- Joins a robot's wrist-bend axis (y) to its tool axis (x). Datum: their crossing.
- Fork: 108.4 mm between its cheeks, 110 mm free behind.
- Bend reducer, +y side: ring 110 mm across, seated at y = 20.5; M4 screws on a 102 mm circle, at twelve even places from 15°, less the two beside +x; 4 mm pin at x = −51. Its shaft's bearing, 37 mm across, lies at y = 18 to 30.
- Trunnion, −y side: pilot 34 mm, face at y = −53.5, eight M3 on 41 mm.
- Tool reducer: flange 107 mm at x = 63, twelve M4 on 96 mm. Centring ring: 67 mm, seated at x = 59, four M3 on 52 mm, at ±60° and ±120° from +y.
- Greased mitre gears, 32.1 mm across, turn at the crossing, each on one axis.
- Zeroing gauges: two notches, 6 mm wide and 8 mm deep. One, in the rim of the trunnion's face toward −z, meets the cheek's notch; the other, in the rim at x = 63, lies 105° from +y toward +z, 15° past the tool flange's dowel hole.
- Peak torque: 178 Nm about y, 127 Nm about x.
- Coolant mist and dust, IP54.
- 400 a year.

This piece rides at the end of the arm, so it is aluminium. Its crossing hollows suit a sand casting with one core, tempered to T6. All bores on the y axis are cut in one holding, because reducer, bearing and trunnion must line up.

The body is 107 mm wide and clears each cheek by 0.7 mm. Its barrel is 110 mm across on the trunnion's side. The reducer's pocket is itself 110 mm, so there the barrel grows to 118 mm and keeps a 4 mm wall. A 46 mm boss in the pocket carries the shaft's bearing.

Bores of 34 mm on both axes let the gears in. An 88 mm hollow round them leaves an 11 mm wall and saves weight; an M10 × 1 port lets grease in.

At 178 Nm each of the ten M4 screws passes on 178 / (0.051 × 10) = 350 N by friction. Three of the tool reducer's threads run through into the pocket, where the metal is too short for blind holes.

The model, in CadQuery:

```python
"""Wrist body."""

import math
import cadquery as cq

STOCK = 3  # on cast faces that are machined
SMALL_BEARING_FIT = 0.015
LEAD_IN = 0.5
RING_LEAD_IN, RING_LEAD_ANGLE = 0.8, 20  # of a bore that an O-ring slides into: its length in cords, and its angle
O_RINGS = {"Trunnion O-ring": (31, 1.5)}  # free bore, cord
DOWELS = {"J5 dowel": (4, 10)}  # each clocks a link to its reducer
MARK_W, MARK_DEPTH = 6, 8  # each axis has a pair of notches that take a zeroing gauge
MARK_LENGTH = 8


def ring(pcd, count, start=0.0):
    """Spots on a bolt circle."""
    return [polar(pcd / 2, start + k * 360 / count) for k in range(count)]


def polar(r, angle):
    return r * math.cos(math.radians(angle)), r * math.sin(math.radians(angle))


CHEEK_Y = 54.5
BARREL_D, BARREL_Y, NECK_D, NECK_X = 110, 53.5, 104, 63
FAR_BARREL = (118, 0, 7)
J5_OUT_D = 110
J5_OUT_PCD = 102
J5_LENGTH = 34
J5_OUT_Y = CHEEK_Y - J5_LENGTH
J5_BOSS_D = 46
J5_BOSS_Y = 30
NOSE_BEARING = (12, 37, 12)
GEAR_ROOM_D, GEAR_ROOM_Y, WRIST_HOLLOW, HOLLOW_Y = 34, 17.5, 88, -31
TRUNNION_PCD = 41
RING_PCD = 96
RING_SCREWS = 12
RING_PILOT = 67
RING_FOOT = 59
RING_SPOTS = [polar(26, angle) for angle in (60, 120, 240, 300)]
PITCH = {3: 0.5, 4: 0.7}
TAP_DRILL = {3: 2.5, 4: 3.3}


def turned_y(outline):
    """Revolves an outline of (radius, y) about the Y axis."""
    return cq.Workplane("XY").polyline(outline).close().revolve(360, (0, 0, 0), (0, 1, 0))


def blind_holes(at, spots, d, depth, core, drilled):
    """Holes that go into the plane `at`, each with the end of its drill. depth: of the full diameter."""
    point = core / 2 / math.tan(math.radians(140 / 2))
    outline = [(0, 1), (d / 2, 1), (d / 2, -depth), (core / 2, -depth), (core / 2, -drilled), (0, -drilled - point)]
    tool = cq.Workplane("XZ").polyline(outline).close().revolve(360, (0, 0, 0), (0, 1, 0)).val()
    return at.pushPoints(spots).eachpoint(lambda loc: tool.moved(loc), True)


def tapped(at, spots, d, depth):
    """Blind threads, which stand at their major diameter."""
    return blind_holes(at, spots, d, depth, TAP_DRILL[d], depth + 3 * PITCH[d])


def notch(at, r, angle):
    """A notch for the zeroing gauge. It runs outwards from a radius and angle of the plane `at`."""
    return (
        at.pushPoints([polar(r + MARK_LENGTH / 2, angle)])
        .slot2D(MARK_LENGTH + MARK_W, MARK_W, angle)
        .extrude(-MARK_DEPTH)
    )


WRIST_FRONT = cq.Workplane("YZ", origin=(NECK_X, 0, 0))
TRUNNION_SEAT = cq.Workplane("XZ", origin=(0, -BARREL_Y, 0))
J5_OUT_FACE = cq.Workplane(cq.Plane((0, J5_OUT_Y, 0), (1, 0, 0), (0, 1, 0)))
J5_OUT_SPOTS, J5_DOWEL_SPOT = ring(J5_OUT_PCD, 12, 15)[1:-1], (-J5_OUT_PCD / 2, 0)  # none lies over the J6 shaft
J6_FLANGE_SPOTS = ring(RING_PCD, RING_SCREWS, -30)
NOSE_END = 10

# barrel and neck
wide, start, full = FAR_BARREL
wrist = turned_y([
    (0, -BARREL_Y), (BARREL_D / 2, -BARREL_Y), (BARREL_D / 2, start),
    (wide / 2, full), (wide / 2, BARREL_Y), (0, BARREL_Y),
]).union(cq.Workplane("YZ").circle(NECK_D / 2).extrude(NECK_X))

# The gear room
near, far = HOLLOW_Y, GEAR_ROOM_Y - STOCK
hollow_r, corner = WRIST_HOLLOW / 2, 8
hollow = (
    cq.Workplane("XY")
    .moveTo(0, near)
    .lineTo(hollow_r - corner, near)
    .tangentArcPoint((hollow_r, near + corner), relative=False)
    .lineTo(hollow_r, far - corner)
    .tangentArcPoint((hollow_r - corner, far), relative=False)
    .lineTo(0, far)
    .close()
    .revolve(360, (0, 0, 0), (0, 1, 0))
)
front_room = (
    cq.Workplane("YZ", origin=(0, (near + far) / 2, 0))
    .sketch()
    .rect(far - near - 2, 58)
    .vertices()
    .fillet(10)
    .finalize()
    .extrude(hollow_r + 1, taper=1)
)
wrist = wrist.cut(hollow).cut(front_room)

# the pocket of the J5 reducer, around the boss of the nose bearing
wrist = wrist.cut(turned_y([
    (0, J5_BOSS_Y), (J5_BOSS_D / 2, J5_BOSS_Y), (J5_BOSS_D / 2, J5_OUT_Y), (J5_OUT_D / 2, J5_OUT_Y),
    (J5_OUT_D / 2, BARREL_Y - LEAD_IN), (J5_OUT_D / 2 + LEAD_IN, BARREL_Y), (0, BARREL_Y),
]))

# the bore from the trunnion seat to the nose bearing: a slim cone where the O-ring slides in
ring_lead = RING_LEAD_IN * O_RINGS["Trunnion O-ring"][1]
ring_lead_width = ring_lead * math.tan(math.radians(RING_LEAD_ANGLE))
bore_r, bearing_r = GEAR_ROOM_D / 2, (NOSE_BEARING[1] - SMALL_BEARING_FIT) / 2
bearing_y = J5_BOSS_Y - NOSE_BEARING[2]
wrist = wrist.cut(turned_y([
    (0, -BARREL_Y), (bore_r + ring_lead_width, -BARREL_Y), (bore_r, -BARREL_Y + ring_lead),
    (bore_r, bearing_y), (bearing_r, bearing_y),
    (bearing_r, J5_BOSS_Y - LEAD_IN), (bearing_r + LEAD_IN, J5_BOSS_Y), (0, J5_BOSS_Y),
]))

# the J6 bore and the pilot of the wrist ring
wrist = wrist.cut(
    cq.Workplane("XY")
    .polyline([
        (NOSE_END, 0), (NOSE_END, bore_r), (RING_FOOT, bore_r), (RING_FOOT, RING_PILOT / 2),
        (NECK_X - LEAD_IN, RING_PILOT / 2), (NECK_X, RING_PILOT / 2 + LEAD_IN), (NECK_X, 0),
    ])
    .close()
    .revolve(360, (0, 0, 0), (1, 0, 0))
)

# marks of J5, and of J6, whose gauge sits on the flange's dowel hole
wrist = wrist.cut(notch(TRUNNION_SEAT, BARREL_D / 2 - 2, 270))
wrist = wrist.cut(notch(WRIST_FRONT, NECK_D / 2 - 2, 105))

# J6 reducer screws
wrist = wrist.cut(tapped(WRIST_FRONT, J6_FLANGE_SPOTS[3:], 4, 10))
# J6 reducer screws, into the J5 pocket
wrist = wrist.cut(WRIST_FRONT.pushPoints(J6_FLANGE_SPOTS[:3]).circle(4 / 2).extrude(-15.5))
# wrist ring screws
wrist = wrist.cut(tapped(cq.Workplane("YZ", origin=(RING_FOOT, 0, 0)), RING_SPOTS, 3, 8.5))
# trunnion screws
wrist = wrist.cut(tapped(TRUNNION_SEAT, ring(TRUNNION_PCD, 8, 22.5), 3, 9))
# J5 output screws
wrist = wrist.cut(tapped(J5_OUT_FACE, J5_OUT_SPOTS, 4, 10))
# J5 dowel, which goes in by half its length
dowel_d, dowel_length = DOWELS["J5 dowel"]
wrist = wrist.cut(
    blind_holes(J5_OUT_FACE, [J5_DOWEL_SPOT], dowel_d, dowel_length / 2, dowel_d - 0.2, dowel_length / 2 + 1)
)
# grease port of the mitre gears
wrist = wrist.cut(
    cq.Workplane("YZ", origin=(-BARREL_D / 2 - 1, -8, 0))
    .circle(10 / 2)
    .extrude((BARREL_D - WRIST_HOLLOW) / 2 + 2.5)
)

result = wrist
```
